This part joins one post of a rolling whiteboard to its two castors. Datum: the plane where the castors seat, on the post's centre line, y front to back.

- Castors: M10 x 1.5 stems, 15 mm long, at y = ±260, each with a 16 mm hexagonal collar.
- Post: 18 x 58 mm, its lower end at z = 88. It has M8 threads at y = ±21.5, tapped to 30 mm deep, inside 11 mm seats 8.5 mm deep for spring pins 16 mm long. Its hollow offers a slot 5 x 31 mm, centred 4.5 mm outboard.
- Screws, up into the post through the pins: M8 x 80 with 13 mm socket heads, each on a lock washer 12.7 mm across and 2 mm thick.

Loads: 350 N upwards on either castor, and a 400 N sideways knock on one castor at a door sill. The joint must not work loose or show play. It is seen from all sides except below and gets kicked. We build 3,000 a year, and weight matters because the whole unit is lifted over steps.

At 3,000 a year a shape with bosses, a locating spigot and a swept neck suits pressure die casting, in aluminium A380 with a powder coat. The foot is 542 mm long and 22 mm wide at the base, narrowing to 18 mm to meet the post. Its arms slope up at 8 degrees into a 30 mm neck radius.

To save weight it is a shell with 3 mm walls, open below so that the core draws straight out. An open shell is weak against the sideways knock, so eight 2.5 mm ribs in each arm run in a zigzag and brace one side wall against the other.

The knock twists the post joint by 400 x 0.26 = 104 N m. Pin seats 43 mm apart take it at 2.4 kN each. The screws pass 9 mm holes from seats 37 mm up. The 18 mm spigot leads the post on, with 0.4 mm of clearance on each side of its 4.2 mm width.

The castor holes are tapped 17.5 mm deep for the 15 mm stems.

The part in FreeCAD (millimetres):

```python
"""Foot."""

from math import atan2, degrees, radians, tan

import FreeCAD as App
import Part
from FreeCAD import Vector

M8_CLEAR = 9
M10_CORE = 8.5
STEM_D = 10
FOOT_REACH = 260
FOOT_W, FOOT_H, TOE_H = 22, 88, 26
ARM_SLOPE, NECK_LEAN, NECK_R = 8, 5, 30
FOOT_WALL, CORE_DRAFT = 3, 1.5
RIB_T, RIB_Y, RIB_PITCH, RIB_SLANT, RIBS, POCKET_R = 2.5, 70, 23, 52, 8, 2.5  # a zigzag of ribs in each arm
SEAT_Z, SEAT_L, TOE_BOSS = 37, 15, 9  # screw seats and castor bosses
SPIGOT = (4.2, 29, 18)
DOWEL_D = 11
DOWEL_HOLE = 8.5
STEM_TAP, STEM_DRILL = 17.5, 20.5
POST_W, POST_R = 18, 4
POST_D, WALL = 58, 2
GROOVE_D = 8
GROOVE_FLOOR = 3
PORT_Y = 21.5
FLOOR_X = POST_W / 2 - GROOVE_D - GROOVE_FLOOR  # inboard side of the slot in the post's hollow
CELL_W = FLOOR_X + POST_W / 2 - WALL
CELL_X = FLOOR_X - CELL_W / 2

ORIGIN, Y, Z = Vector(0, 0, 0), Vector(0, 1, 0), Vector(0, 0, 1)


def tapered(core, radius, height, slope):
    """An upright prism that reaches radius beyond its counter-clockwise core points and narrows by slope."""
    wires = []
    for h in (0, height):
        r = radius - h * slope
        points = [p + Z * h for p in core]
        edges = []
        for a, b, c in zip(points, points[1:] + points[:1], points[2:] + points[:2]):
            n1 = (b - a).cross(Z).normalize()
            n2 = (c - b).cross(Z).normalize()
            edges.append(Part.makeLine(a + n1 * r, b + n1 * r))
            edges.append(Part.makeCircle(r, b, Z, degrees(atan2(n1.y, n1.x)), degrees(atan2(n2.y, n2.x))))
        wires.append(Part.Wire(edges))
    return Part.makeLoft(wires, True, True)


def side_prism(points):
    """A (y, z) outline extruded across the whole width of the foot."""
    points = [Vector(-FOOT_W, y, z) for y, z in points]
    return Part.Face(Part.makePolygon(points + points[:1])).extrude(Vector(2 * FOOT_W, 0, 0))


def foot_side(inset):
    """The foot seen from the side: two sloping arms that sweep up into the neck."""
    tip, slope, lean = FOOT_REACH + FOOT_W / 2, tan(radians(ARM_SLOPE)), tan(radians(NECK_LEAN))
    toe, top, neck = TOE_H - inset, FOOT_H - inset, POST_D / 2 - inset
    knee = (toe + slope * (tip - neck - lean * top)) / (1 - slope * lean)
    half = [(tip + 5, 0), (tip + 5, toe - 5 * slope), (neck + lean * (top - knee), knee), (neck, top)]
    side = side_prism(half + [(-y, z) for y, z in reversed(half)])
    knees = [e for e in side.Edges if abs(e.CenterOfMass.z - knee) < 0.01]
    return side.makeFillet(NECK_R + inset, knees)


def foot_outside():
    slot = [Vector(0, -FOOT_REACH, 0), Vector(0, FOOT_REACH, 0)]
    body = tapered(slot, FOOT_W / 2, FOOT_H + 1, (FOOT_W - POST_W) / 2 / FOOT_H)
    body = body.common(foot_side(0)).removeSplitter()
    rims = [e for e in body.Edges if TOE_H - 1 < e.BoundBox.ZMin < FOOT_H - 1 and e.BoundBox.YLength > 0.1]
    body = body.makeFillet(POST_R, rims)
    x, y = SPIGOT[0] / 2 - 1.5, SPIGOT[1] / 2 - 1.5
    corners = [Vector(CELL_X + i * x, j * y, FOOT_H) for i, j in ((-1, -1), (1, -1), (1, 1), (-1, 1))]
    spigot = tapered(corners, 1.5, SPIGOT[2], tan(radians(1.2)))
    return body.fuse(spigot).removeSplitter()


def foot_shell():
    """The foot cored out from below, between the screw seats and slanting ribs that close each arm against twisting."""
    draft = tan(radians(CORE_DRAFT))
    grow = FOOT_H * draft
    # the pockets' outlines, drawn in by their corner radius
    rib_t = RIB_T + 2 * POCKET_R
    rib = Part.makePlane(2 * FOOT_W, rib_t, Vector(-FOOT_W, -rib_t / 2, 0))
    ribs = [
        rib.rotated(ORIGIN, Z, s * (-1) ** k * RIB_SLANT).translated(Vector(0, s * (RIB_Y + k * RIB_PITCH), 0))
        for s in (-1, 1)
        for k in range(RIBS)
    ]
    x, y = FOOT_W / 2 - FOOT_WALL - POCKET_R, FOOT_REACH - TOE_BOSS - POCKET_R
    cores = Part.makePlane(2 * x, 2 * y, Vector(-x, -y, 0)).cut(ribs)
    pockets = []
    for face in cores.Faces:
        mid = face.CenterOfMass
        corners = sorted((v.Point for v in face.Vertexes), key=lambda p: atan2(p.y - mid.y, p.x - mid.x))
        pockets.append(tapered(corners, POCKET_R, FOOT_H - FOOT_WALL, draft))
    seat = side_prism(
        [
            (PORT_Y - SEAT_L / 2, SEAT_Z),
            (PORT_Y + SEAT_L / 2, SEAT_Z),
            (PORT_Y + SEAT_L / 2 + grow, SEAT_Z + FOOT_H),
            (PORT_Y - SEAT_L / 2 - grow, SEAT_Z + FOOT_H),
        ]
    )
    room = Part.makeCompound(pockets).common(foot_side(FOOT_WALL))
    room = room.cut(seat).cut(seat.mirror(ORIGIN, Y)).removeSplitter()
    room = room.makeFillet(0.8, [e for e in room.Edges if e.BoundBox.ZMin > 1])
    return foot_outside().cut(room)


screws = [
    Part.makeCylinder(M8_CLEAR / 2, FOOT_H - SEAT_Z, Vector(0, y, SEAT_Z))
    for y in (-PORT_Y, PORT_Y)
]
profile = [
    Vector(x, PORT_Y, FOOT_H + z)
    for x, z in [(0, 0), (DOWEL_D / 2, 0), (DOWEL_D / 2, -DOWEL_HOLE), (0, -DOWEL_HOLE - 0.3 * DOWEL_D)]
]
dowel = Part.Face(Part.makePolygon(profile + profile[:1])).revolve(Vector(0, PORT_Y, 0), Z, 360)
foot = foot_shell()
for tool in screws + [dowel, dowel.mirror(ORIGIN, Y)]:
    foot = foot.cut(tool)

# M10 x 1.5 for the standard castor stem
for y in (-FOOT_REACH, FOOT_REACH):
    foot = foot.cut(Part.makeCylinder(STEM_D / 2, STEM_TAP, Vector(0, y, 0)))
    foot = foot.cut(Part.makeCylinder(M10_CORE / 2, STEM_DRILL, Vector(0, y, 0)))

result = foot.removeSplitter()
Part.show(result)
```
